- Bottom of a pallet shuttle's welded tub; it closes the belly and carries the electrics. 200 a year.
- Datum: its centre, x across, y along. Side plates stand 800 apart; sloping end plates meet it at y = ±487. Nothing may hang more than 2 mm below it.
- M4 screws from above: servo drives at (122, 436) and (274, 436), patterns 140 x 70; charger at (-132, -112), 188 x 80; fuse rail at (95, -154) and (95, -74); control plate at x = -170, 30 and 230 on y = -436, and at (-341, -468) and (-341, -404).
- M3: resistor at (303.15, -398.1) and (284.85, -417.9).
- A 433 MHz antenna at (302, -450) looks down; its radome is 59 x 25, its M4 screws 38 each side.
- Drives and charger have no fan and lose their heat here.
- The whole machine may weigh 320 kg, and is near 280.

The floor is a flat sheet with many screws in it, so its thickness is set by thread and weight. In 4 mm S235 an M4 thread has 5.7 turns, enough for light devices, and no nuts stand out below. The sheet weighs 24 kg; 6 mm would add 12 kg for nothing that the devices need.

It is laser-cut to 800 x 974, then drilled and tapped: 21 holes M4 and two M3, all straight through. It is welded in and powder coated with the tub. Steel would screen the antenna, so the radome gets a window of 60 x 26 with 4 mm corners, 0.5 mm clear all round. Elsewhere the sheet stays whole, which closes the belly to dust and spreads heat from the drives and charger.

The part in build123d (millimetres):

```python
"""Floor."""

from build123d import *

SHEET = 3
DECK_Y = 545
RUNNING_GAP = 5  # between the tub and the lifting deck around it, at each end: each weldment may be 3 off in length, and coats and the play of the deck's guides take 0.4
TUB_X, TUB_Y, BEVEL, PLATE = 410, DECK_Y - SHEET - RUNNING_GAP, 50, 10
SIDE_Y, INNER_X = TUB_Y - BEVEL, TUB_X - PLATE
TUB_T = 4
ANTENNA_X = 302
ANTENNA_Y = -450
ANTENNA_WINDOW = (60, 26)
ANTENNA_SCREW_X = 38
RESISTOR_AT = (294, -408)
RESISTOR_SCREWS = ((9.15, 9.9), (-9.15, -9.9))
BAY_Y = -436
RAIL_SCREW_XS = (-170, 30, 230)
MOUNT_SCREWS = ((-341, BAY_Y - 32), (-341, BAY_Y + 32))
SERVO_XS = (122, 274)
SERVO_SCREWS = (140, 70)
CHARGER_AT = (-132, -112)
CHARGER_SCREWS = (188, 80)
FUSE_AT = (95, -114)
FUSE_SCREW_XS = (-40, 40)
SIDES = (1, -1)


def grid(across, up):
    return [(x * across / 2, y * up / 2) for x in SIDES for y in SIDES]


def floor_screws():
    """Those through the mounting plate; those of servo drives, antenna and charger; those of the fuses' rail."""
    servos = [(x + u, v - BAY_Y) for x in SERVO_XS for u, v in grid(*SERVO_SCREWS)]
    antenna = [(ANTENNA_X + side * ANTENNA_SCREW_X, ANTENNA_Y) for side in SIDES]
    charger = [(CHARGER_AT[0] + u, CHARGER_AT[1] + v) for u, v in grid(*CHARGER_SCREWS)]
    return [*[(x, BAY_Y) for x in RAIL_SCREW_XS], *MOUNT_SCREWS], servos + antenna + charger, [(FUSE_AT[0], FUSE_AT[1] + along) for along in FUSE_SCREW_XS]


def resistor_screws():
    return [(RESISTOR_AT[0] + u, RESISTOR_AT[1] + v) for u, v in RESISTOR_SCREWS]


with BuildPart() as floor:
    with BuildSketch():
        Rectangle(2 * INNER_X, 2 * SIDE_Y)
        with Locations((ANTENNA_X, ANTENNA_Y)):
            RectangleRounded(*ANTENNA_WINDOW, 4, mode=Mode.SUBTRACT)
    extrude(amount=TUB_T)
    with Locations(*sum(floor_screws(), [])):
        Hole(4 / 2)
    with Locations(*resistor_screws()):
        Hole(3 / 2)

result = floor.part
```
